Two of these finger nuts, one above and one below a lug, set and lock a drum pedal's spring tension: 60,000 a year. They run on an M5 screw of 0.8 mm pitch that has flats on two sides and pulls upward with as much as 115 N. The lug is 16.5 mm wide, and the pedal's post stands 13 mm from the screw's axis. Beside the lower nut, on opposite sides, run two legs of 1.6 mm spring wire, their centres 10.75 mm from the axis; they press inward and should click as the nut is turned, and hold it against vibration. Both nuts are turned and tightened with fingers, often sweaty ones, and the same part should serve in both places.

Fingers want a large, soft-edged rim, while a half-cut M5 thread under 115 N wants steel. So I mould PA6 over a standard M5 hexagon nut. The steel lies flush with the hub's end and bears straight on the lug.

The rim is 20.5 mm across. It stands out 2 mm on each side of the lug, where fingers can reach it, and clears the post by 2.75 mm. It starts 0.8 mm back from the hub's end, so only the 12 mm hub touches the lug.

Twenty-six flutes, 0.3 mm deep and of 0.9 mm radius, give grip and also catch the 1.6 mm wires. The number is even, so both wires drop in together. One click is 0.8 / 26 = 0.03 mm of screw travel.

A ring-shaped recess between hub and rim keeps the walls even for moulding, under a 2.5 mm web. Total height is 7.3 mm.

The model, in CadQuery:

```python
"""Tension nut."""

import math

import cadquery as cq

NUT_D = 20.5
NUT_H = 6.5
NUT_BOSS = 0.8
FLUTES = 26
FLUTE_R = 0.9
FLUTE_DEPTH = 0.3


def turned(profile):
    """A solid of revolution about z from its corners (r, z)."""
    return cq.Workplane("XZ").polyline(profile).close().revolve(360, (0, 0, 0), (0, 1, 0))


def make_hex_nut():
    blank = cq.Workplane("XY").polygon(6, 2 * 4 / math.cos(math.pi / 6)).extrude(4.7)
    return blank.intersect(turned([(2.5, 0), (4, 0), (4.7, 0.56), (4.7, 4.14), (4, 4.7), (2.5, 4.7)]))


top = NUT_BOSS + NUT_H
r = NUT_D / 2
nut = (
    turned([(2.7, 0), (6, 0), (6.2, top - 2.5), (8, top - 2.5), (8.2, NUT_BOSS), (r, NUT_BOSS), (r - 0.15, top), (2.7, top)])  # cored
    .faces(">Z")
    .edges(cq.selectors.RadiusNthSelector(-1))
    .fillet(1)
)
flutes = (
    cq.Workplane("XY")
    .polarArray(r + FLUTE_R - FLUTE_DEPTH, 90, 360, FLUTES)
    .circle(FLUTE_R)
    .extrude(top, taper=-0.5)
)

result = nut.cut(flutes).cut(make_hex_nut())
```
